A U-shaped magnet track on the side of a gantry beam drives the carriage of a wafer stage, and this is the side plate farther from the beam. Measured from the track's closed back, the plate rests on a spine 14 mm wide and carries nine magnet plates, 94 x 45 x 5 mm, from 19 to 64 mm; the poles are 24 mm long with 0.6 T in the gap, and pull it toward the opposite plate with an estimated 0.1 N/mm² x 9 x 45 x 94 mm = 3.8 kN. A coil bar travels past the open side at 69 mm, brackets stand 455 mm to either side of the track's middle, and the whole track is moved with the gantry at 1.5 g; 24 plates are needed a year. The track's M4 screws pass through the spine in a row 7 mm from the closed back, 34 at a pitch of 26 mm about the track's middle, and go by turns into threads in the opposite plate and in the beam.

The plate closes the magnets' circuit, so it must be steel, and the flux decides its thickness. Half a pole's flux runs along it: 0.6 T x 12 mm / 8 mm = 0.9 T. At 4 mm it would be 1.8 T, close to where mild steel saturates. More than 8 mm would only add weight to the gantry.

The magnets' pull bends it little: 3.8 kN x 27.5 mm / (890 x 8² / 6) = 11 MPa at the spine's edge.

It is 67 mm wide, which covers the magnets and leaves 2 mm to the coil bar, and 890 mm long, 10 mm short of the brackets at each end. A row of 34 holes for M4 screws runs over the spine. Every second screw closes the track, so that it is a safe unit before the others mount it on the beam. Until the closing screws are in, the pull of up to 3.8 kN can crush a hand and tip the plate over the spine's edge, so a screw jig must let the plate down, with its magnets on, onto the spine and onto brass spacers between the two rows of magnets. The spacers are drawn out once these screws are tight. The heads are sunk 4.5 mm, with 3.5 mm of steel under them. The plate is milled, ground and nickel plated.

The part in build123d (millimetres):

```python
"""X outer yoke."""

import math
from dataclasses import dataclass
from build123d import *

REAR = (0, 1, 0)
UP = (0, 0, 1)
HANGING = (Align.CENTER, Align.CENTER, Align.MAX)
YOKE_T, SPINE_W, SPINE_T = 8, 14, 20
TRACK_T, TRACK_PITCH = 2 * YOKE_T + SPINE_T, 26
X_TRACK_L = 890
X_TRACK_W = 67
X_TRACK_HOLES = 34
Y_TRACK_HOLES = 46
METRIC = {3: (0.5, 3.4, 5.5, 6.5, 2.5), 4: (0.7, 4.5, 7, 8, 3), 5: (0.8, 5.5, 8.5, 10, 4), 6: (1, 6.6, 10, 11, 5),
          8: (1.25, 9, 13, 15, 6), 10: (1.5, 11, 16, 18, 8), 12: (1.75, 13.5, 18, 20, 10), 16: (2, 18, 24, 28, 14), 30: (3.5, 33, 45, 48, 22)}
POINT = 0.5 / math.tan(math.radians(59))


def span(pair):
    return pair[1] - pair[0]


def about(size, middle=0):
    return middle - size / 2, middle + size / 2


def row(count, pitch, middle=0):
    return [middle + (k - (count - 1) / 2) * pitch for k in range(count)]


def facing(point, way, y_way=None):
    """A place whose z points along way."""
    y_way = y_way or (REAR if way[2] else UP)
    return Plane(point, x_dir=Vector(y_way).cross(Vector(way)), z_dir=way).location


def grid(xs, ys, zs, way, y_way=None):
    return [facing((x, y, z), way, y_way) for x in xs for y in ys for z in zs]


def on(frames, places):
    """Each of the places in each of the frames."""
    frames, places = ([v] if isinstance(v, Location) else v for v in (frames, places))
    return [frame * place for frame in frames for place in places]


def within(place):
    """Lets the piece that stands at this place be built from its module's sizes."""
    return Locations(place.inverse())


def block(x, y, z, radius=0, along=Axis.Z, mode=Mode.ADD):
    solid = Solid.make_box(span(x), span(y), span(z), Plane((x[0], y[0], z[0])))
    add(solid.fillet(radius, solid.edges().filter_by(along)) if radius else solid, mode=mode)


def bore(places, d, depth):
    with Locations(*places):
        Cylinder(d / 2, depth, align=HANGING, mode=Mode.SUBTRACT)


def drill(places, d, depth):
    """A blind hole that ends in the drill's point."""
    section = Face(Wire.make_polygon([(0, 0, 0), (d / 2, 0, 0), (d / 2, 0, -depth), (0, 0, -depth - POINT * d)]))
    with Locations(*places):
        add(Solid.revolve(section, 360, Axis.Z), mode=Mode.SUBTRACT)


def core(d, pitch=None):
    """The tapping drill."""
    return math.ceil(round(10 * (d - (pitch or METRIC[d][0])), 3)) / 10


def run_on(d, depth):
    return depth + math.ceil(2 * METRIC[d][0])


def tap(places, d, depth, drilled=None, pitch=None):
    """A blind thread, with the core drill run on past it."""
    bore(places, d, depth)
    drill(places, core(d, pitch), drilled or run_on(d, depth))


@dataclass
class Screws:
    """One screwed joint. Places lie in the joint's face and point to the heads; grip is what lies under a head."""
    d: int
    length: int
    grip: float
    places: list
    standard: str = "ISO4762"

    def clear(self, frames=Location(), sunk=0):
        """The holes in the piece under the heads."""
        bore(on(frames, self.seats), METRIC[self.d][1], self.grip)
        if sunk:
            bore(on(on(frames, self.seats), Pos(0, 0, sunk)), METRIC[self.d][3], sunk)

    def countersink(self):
        """The holes under heads to ISO 10642."""
        with Locations(*self.seats):
            CounterSinkHole(METRIC[self.d][1] / 2, 1.12 * self.d, counter_sink_angle=90)

    def thread(self, frames=Location(), through=0):
        """The holes in the piece that takes the threads."""
        if through:
            bore(on(frames, self.places), self.d, through)
        else:
            tap(on(frames, self.places), self.d, math.ceil(self.length - self.grip + 1.5 * METRIC[self.d][0]))

    @property
    def seats(self):
        return on(self.places, Pos(0, 0, self.grip))


X_TRACK_ROW, Y_TRACK_ROW = (grid(row(count, TRACK_PITCH), [SPINE_W / 2], [0], UP) for count in (X_TRACK_HOLES, Y_TRACK_HOLES))
X_TRACK_CLOSING, Y_TRACK_CLOSING = (Screws(4, 30, 23.5, on(places, Pos(0, 0, YOKE_T))) for places in (X_TRACK_ROW[::2], Y_TRACK_ROW[::3]))
X_TRACK_FIXING, Y_TRACK_PATTERN = (Screws(4, 40, 31.5, places) for places in (X_TRACK_ROW[1::2], Y_TRACK_ROW[1::3] + Y_TRACK_ROW[2::3]))
TRACK_LAYERS = ((0, YOKE_T), (YOKE_T, YOKE_T + SPINE_T), (YOKE_T + SPINE_T, TRACK_T))
length = X_TRACK_L
width = X_TRACK_W
z = TRACK_LAYERS[2]
fixing = X_TRACK_FIXING
closing = X_TRACK_CLOSING

with BuildPart() as part, within(Pos(0, 0, z[0])):
    block(about(length), (0, width), z)
    for screws in (fixing, closing):
        screws.clear(sunk=TRACK_T - fixing.grip)
    closing.thread(through=YOKE_T)

result = part.part
```
